Hold five gearmotors in a prosthetic palm and guide their cords. Datum: midway between the wrist pivots; X thumb, Y fingers, Z back.

Cavity, open at the back, floor Z−15.5; its wall runs 0.3 mm outside (−22.7,−3) (22.7,−3) (22.7,3.5) (27.2,13) (31.5,36) (34.6,58) (34.6,75) (−16,75) (−33.5,66) (−33.5,48) (−29.3,27) (−24.8,7) (−22.7,3.5). Two recesses in the wall, 6 mm long and 1.1 mm deep, Z−9.8 to Z−5, take snap barbs beside (34.2,54.9) and (−28.4,23).

A 2 mm cover, the retaining plate, closes Z−13; its cradles, 13.2 mm wide, rise round the drums to Z−9.2. Motors: 12x10x30 mm; shafts along X, Z−8. Drums: 11 mm, with 8x2.5 mm end bearings. Encoder boards rise 9 mm above the shafts.

Cord X, shaft Y, direction: (28,67,+) (11.5,34.2,+) (−16.4,5,−) (−27,53,−) (21,19.6,+). Cords, 0.8 mm, 59 N, aim respectively at (29.7,92.6,−6.5) (8.7,90.1,−5.2) (−12.5,89,−4.5) (−32.8,78,−2.9) (54.5,48.8,−12.7).

A circuit board, underside Z6.4, is screwed down on a 5 mm spacer at (−2,43). Clinics remove the unit from the back. Fifty yearly, indoors.

Five pockets, five cord ways and a tapering outline in one block suit printing. It is built on its roof, with the pockets open upward, in PETG, which is tough enough for snap arms.

The block is 14.4 mm thick. Pockets are 12.4 mm wide, and shoulders beside each motor's can stop the gearbox from sliding back. Each drum turns in a half chamber with 0.3 mm round its rims, less than half the cord's thickness. The bearing's seat is open toward the cover, across the cord's pull. Slots through the roof pass the encoder boards.

Cords run in closed 2 mm passages. Two climb over the motors ahead of them; the thumb's turns round a 3 mm pin, for which there is a hole.

Two snap arms, 2 mm thick, hold the unit. The shorter is 15.4 mm long, and its barb takes up the last 4 mm. To pass, it bends 0.8 mm at the barb's inner end, 11.4 mm from the root: 1.5 × 2 × 0.8 / 11.4² = 1.8 % strain, under half of the 4 % or so at which PETG yields. Its tip then moves 0.8 × (1 + 1.5 × 4 / 11.4) = 1.2 mm. The longer arm, 16.7 mm, moves 0.8 × (1 + 1.5 × 4 / 12.7) = 1.18 mm at its tip. Slots of 1.2 mm behind the arms would leave no play for the printer's errors, so both are 1.5 mm wide, which leaves 0.3 mm. The gap beyond each tip is 1.2 mm: at the shorter arm that keeps 1.1 mm of wall to the middle finger's motor, where 1.5 mm would leave 0.8 mm. A notch at each lets a blade free it. Holes for heat-set inserts take the cover's four screws and the board's one.

The part in build123d (millimetres):

```python
"""Motor housing."""

import math
from typing import NamedTuple
from build123d import *

class Digit(NamedTuple):
    root: tuple  # middle of the base hinge
    fan: float  # toward the thumb
    pitch: float  # toward the palm
    roll: float
    bends: tuple  # curl of each joint as drawn; the first is twice the angle between the base hinge and the base segment
    lengths: tuple
    widths: tuple  # at each joint and near the tip
    heights: tuple
    travel: tuple  # whole range of each joint
    back: float  # the share of that range that the cord has already wound in; the hinges spring open by it


FINGER_TRAVEL, THUMB_TRAVEL = (80, 90, 60), (60, 70)
DIGITS = {
    "Index": Digit((29.5, 101, 2), 7, 27, -6, (32, 16, 13), (38, 26.5, 27), (20.5, 19.5, 17.5, 16.5), (25, 19.5, 17.5, 16), FINGER_TRAVEL, 0.2),
    "Middle": Digit((7.5, 97, 4.5), 0, 14, -6, (24, 30, 35), (43, 26, 29), (20.5, 19.5, 18, 16), (25, 20, 16.5, 15), FINGER_TRAVEL, 0.2),
    "Ring": Digit((-13.5, 95, 3), 0, 33, -6, (48, 24, 26), (43, 27, 27), (19, 18, 16.5, 15), (21, 18, 16, 14), FINGER_TRAVEL, 0.3),
    "Little": Digit((-33.5, 84.5, 3), 1, 24, -6, (24, 10, 13), (37, 21.5, 24.5), (17.5, 16, 15.5, 14), (18, 16, 15, 13), FINGER_TRAVEL, 0.15),
    "Thumb": Digit((65.5, 50, -11), 34, 24, 62, (0, 4), (33.5, 27), (23, 20, 19), (24, 20, 17.5), THUMB_TRAVEL, 0),
}
BEVEL_GAP = 0.3  # left between a palm-side bevel and the hinge's middle plane
CORD_D = 0.8
BASE_CORD_ARM, CORD_ARM, TIP_CORD_ARM = 0.4, 0.28, 4.3  # the first two are shares of the joint's height
BOARD_T = 1.6
BOARD_TOP = 8
BOARD_Z = BOARD_TOP - BOARD_T
BOARD_SCREW = (-2, 43)
SPACER_H = 5
HOUSING = [(-22.7, -3), (22.7, -3), (22.7, 3.5), (27.2, 13), (31.5, 36), (34.6, 58), (34.6, 75), (-16, 75), (-33.5, 66), (-33.5, 48), (-29.3, 27), (-24.8, 7), (-22.7, 3.5)]
HOUSING_TOP = BOARD_Z - SPACER_H
MOTOR_W, MOTOR_H, GEARBOX_L, CAN_L, MOTOR_L, MOTOR_PLAY = 12, 10, 9, 15, 30, 0.2
BUSH_D = 4
ENCODER_T = 1.2
ENCODER_PLAY = 0.5
SOCKET = (8, 4.3, 2.9)
TAIL_AT = GEARBOX_L + CAN_L
SOCKET_AT = TAIL_AT + ENCODER_T + SOCKET[2] / 2
MOTOR_Z = -8
HOUSING_BOTTOM = MOTOR_Z - MOTOR_H / 2
MOTORS = {"Index": (28, 67, 1), "Middle": (11.5, 34.2, 1), "Ring": (-16.4, 5, -1), "Little": (-27, 53, -1), "Thumb": (21, 19.6, 1)}  # x of the cord, y of the shaft, the way it points
SPOOL_D, HUB_L, DRUM_D, DRUM_L, FLANGE_T, SHOULDER_L, SPOOL_GAP = 11, 4.6, 6, 2.8, 0.8, 0.3, 1.8
RIM_L = HUB_L + DRUM_L + FLANGE_T
SPOOL_END_PLAY = 0.4
SPOOL_PLAY = 0.3
CRADLE_W = 13.2
CRADLE_DROP = 1.2
CRADLE_PLAY = 0.2
CHAMBER_R, CHAMBER_L = SPOOL_D / 2 + SPOOL_PLAY, RIM_L + 2 * SPOOL_END_PLAY
BEARING = (8, 5, 2.5)
BEARING_PLAY = 0.1
JOURNAL_AT = RIM_L + SHOULDER_L
SPOOL_L = JOURNAL_AT + BEARING[2]
CORD_AT = SPOOL_GAP + HUB_L + DRUM_L / 2  # from the gearbox's face
WINDING_R = (DRUM_D + CORD_D) / 2
PASSAGE_D = 2
CREST_Z = -1.8
CREST_R = 20
CRESTS = {"Middle": [(11.5, 45.5), (11, 73)], "Ring": [(-17.7, 14), (-16, 60)]}
THUMB_TURN, GUIDE_D, GUIDE_L = 30.5, 3, 10
PLATE_SCREWS = [(-17, 43.6), (22, 53), (22, 39), (-20.6, 19.6)]
SNAPS = [(4, 0.2, 0.95), (10, 0.85, 0.1)]  # side of the housing, and the shares of it at which the arm starts and ends
SNAP_T, SNAP_SLOT, SNAP_END, BARB, BARB_L, BARB_Z = 2, 1.5, 1.2, 1.1, 4, -5  # the slot lies behind an arm, the end gap beyond its tip
PRY_NOTCH = (3, 1, 2.4)  # length, depth, height: a small blade frees the arm here
INSERT_L = 4


def spot(place, x=0, y=0, z=0):
    return (place * Pos(x, y, z)).position


def tan(degrees):
    return math.tan(math.radians(degrees))


def segment_frame(name, k):
    """Segment k of a digit, in the hand's frame: origin on its rear hinge, Y along it."""
    d = DIGITS[name]
    if k == 0:
        return Pos(*d.root) * Rot(0, 0, -d.fan) * Rot(-d.pitch, 0, 0) * Rot(0, d.roll, 0)
    return segment_frame(name, k - 1) * Pos(0, d.lengths[k - 1], 0) * Rot(-d.bends[k], 0, 0)


def hinge_frame(name, k):
    """The hinge behind segment k lies halfway between the two pieces that it joins."""
    return segment_frame(name, k) * Rot(DIGITS[name].bends[k] / 2, 0, 0)


def preload(name, k):
    """How far hinge k is bent as drawn; with the cord paid out, the joint opens by this."""
    return DIGITS[name].travel[k] * DIGITS[name].back


def curl(name, k):
    """How much further joint k curls."""
    return DIGITS[name].travel[k] - preload(name, k)


def cord_arm(name, k):
    return TIP_CORD_ARM if k == 2 else (CORD_ARM if k else BASE_CORD_ARM) * DIGITS[name].heights[k]


def cord_mouth(name, k, side):
    """Where the cord's bore opens in the bevel before (-1) or beyond (1) hinge k, in that hinge's frame."""
    arm = cord_arm(name, k)
    return 0, side * (BEVEL_GAP + arm * tan(curl(name, k) / 2)), -arm


def housing_outline(plane, more=0):
    with BuildSketch(plane) as shape:
        Polygon(*HOUSING, align=None)
        if more:
            offset(amount=more, kind=Kind.INTERSECTION)
    return shape.sketch


def snap_frame(side, start, end):
    """At the free end of a snap arm, on the housing's side: X toward the arm's root, Y outward. Also the arm's length."""
    a, b = Vector(*HOUSING[side]), Vector(*HOUSING[(side + 1) % len(HOUSING)])
    root, tip = a + (b - a) * start, a + (b - a) * end
    outward = (b - a).cross(Vector(0, 0, 1))
    return Plane(tip, x_dir=root - tip, z_dir=(root - tip).cross(outward)), (root - tip).length


def cord_way(name):
    """The corners of a cord's way from the top of its drum to its knuckle."""
    x, y, _ = MOTORS[name]
    drum = Vector(x, y, MOTOR_Z + WINDING_R)
    turns = [Vector(x, THUMB_TURN, drum.Z)] if name == "Thumb" else [Vector(*at, CREST_Z) for at in CRESTS.get(name, [])]
    return [drum, *turns, spot(hinge_frame(name, 0), *cord_mouth(name, 0, -1))]


def motor_frame(name):
    """Origin on the gearbox's face, Z along the shaft, Y toward the board."""
    x, y, side = MOTORS[name]
    return Plane((x - side * CORD_AT, y, MOTOR_Z), x_dir=(0, side, 0), z_dir=(side, 0, 0)).location


def guide_spot():
    """The thumb's guide pin stands inside its cord's turn."""
    a, b, c = (Vector(p.X, p.Y) for p in cord_way("Thumb"))
    radius = (GUIDE_D + CORD_D) / 2
    return b.X + radius, b.Y - radius * tan((b - a).get_angle(c - b) / 2)


def passage(name):
    """The cord runs on the floor of its bore."""
    corners = cord_way(name)
    with BuildPart() as room:
        with BuildLine() as line:
            if len(corners) == 2:
                Line(*corners)
            else:
                FilletPolyline(*corners, radius=(GUIDE_D + CORD_D) / 2 if name == "Thumb" else CREST_R)
        ahead = corners[1] - corners[0]
        with BuildSketch(Plane(corners[0], x_dir=Vector(0, 0, 1).cross(ahead), z_dir=ahead)):
            with Locations((0, -CORD_D / 2)):
                Circle(PASSAGE_D / 2, align=(Align.CENTER, Align.MIN))
        sweep(path=line.wire())
    return room.part


def compartment():
    """The room for one motor and its spool, open toward the retaining plate."""
    wide = MOTOR_W + 2 * MOTOR_PLAY
    with BuildPart() as room:
        with BuildSketch(Plane.XY.offset(-MOTOR_L - MOTOR_PLAY)):
            Rectangle(wide, MOTOR_H)
        extrude(amount=MOTOR_L + 2 * MOTOR_PLAY)
        # Shoulders beside the can keep the gearbox from sliding back
        with BuildSketch(Plane.XY.offset(-GEARBOX_L - MOTOR_PLAY)):
            Rectangle(wide, MOTOR_H, align=(Align.CENTER, Align.MIN))
            Circle(wide / 2 + 0.1, mode=Mode.SUBTRACT)
        extrude(amount=-CAN_L + 1, mode=Mode.SUBTRACT)
        with BuildSketch():
            Circle(BUSH_D / 2 + MOTOR_PLAY)
            Rectangle(BUSH_D + 2 * MOTOR_PLAY, MOTOR_H / 2, align=(Align.CENTER, Align.MAX))
        extrude(amount=SPOOL_GAP)
        # The upper half of the spool's chamber, and the room for the plate's cradle
        with BuildSketch(Plane.XY.offset(SPOOL_GAP - SPOOL_END_PLAY)):
            Circle(CHAMBER_R)
            Rectangle(2 * CHAMBER_R, CHAMBER_R, align=(Align.CENTER, Align.MAX))
            with Locations((0, CRADLE_PLAY - CRADLE_DROP)):
                Rectangle(CRADLE_W + 2 * CRADLE_PLAY, CHAMBER_R, align=(Align.CENTER, Align.MAX))
        extrude(amount=CHAMBER_L)
        # The bearing's seat; the cord pulls across the slot
        with BuildSketch(Plane.XY.offset(SPOOL_GAP + RIM_L)):
            Circle((BEARING[0] + BEARING_PLAY) / 2)
            Rectangle(BEARING[0] + BEARING_PLAY, MOTOR_H / 2, align=(Align.CENTER, Align.MAX))
        extrude(amount=SPOOL_L - RIM_L + MOTOR_PLAY)
        # Slots through the roof for the encoder's board and its socket
        for at, width, length in ((TAIL_AT + ENCODER_T / 2, wide, ENCODER_T), (SOCKET_AT, SOCKET[0] + 2 * ENCODER_PLAY, SOCKET[2])):
            with Locations((0, 0, -at)):
                Box(width, 24, length + 2 * ENCODER_PLAY)
    return room.part


with BuildPart() as housing:
    extrude(housing_outline(Plane.XY.offset(HOUSING_BOTTOM)), amount=HOUSING_TOP - HOUSING_BOTTOM)
    room = compartment()
    for name in MOTORS:
        add(motor_frame(name) * room, mode=Mode.SUBTRACT)
        add(passage(name), mode=Mode.SUBTRACT)
    # Two snap arms, which bend along the layers
    for snap in SNAPS:
        plane, length = snap_frame(*snap)
        with BuildSketch(plane):
            with Locations((-SNAP_END, -SNAP_T - SNAP_SLOT)):
                Rectangle(length + SNAP_END, SNAP_SLOT, align=Align.MIN)
                Rectangle(SNAP_END, SNAP_T + 2 * SNAP_SLOT, align=Align.MIN)
        extrude(amount=20, both=True, mode=Mode.SUBTRACT)
        barb = [(-0.2, BARB_Z), (BARB, BARB_Z), (BARB, BARB_Z - 0.6), (-0.2, BARB_Z - 4)]
        extrude(Face(Wire.make_polygon([plane.origin + plane.y_dir * out + Vector(0, 0, z) for out, z in barb])), amount=BARB_L, dir=plane.x_dir)
        with Locations(Pos(0, 0, HOUSING_TOP) * plane.location * Pos(BARB_L, 0, 0)):
            Box(PRY_NOTCH[0], 2 * PRY_NOTCH[1], 2 * PRY_NOTCH[2], mode=Mode.SUBTRACT)
    # Seats of the heat-set inserts and the thumb cord's guide pin
    with Locations(*[Pos(x, y, HOUSING_BOTTOM) * Rot(180, 0, 0) for x, y in PLATE_SCREWS]):
        Hole(1.5, INSERT_L + 1.5)
    with Locations((*BOARD_SCREW, HOUSING_TOP)):
        Hole(1.75, INSERT_L + 1)
    with Locations((*guide_spot(), HOUSING_TOP)):
        Hole(GUIDE_D / 2 + 0.05, GUIDE_L)

result = housing.part
```
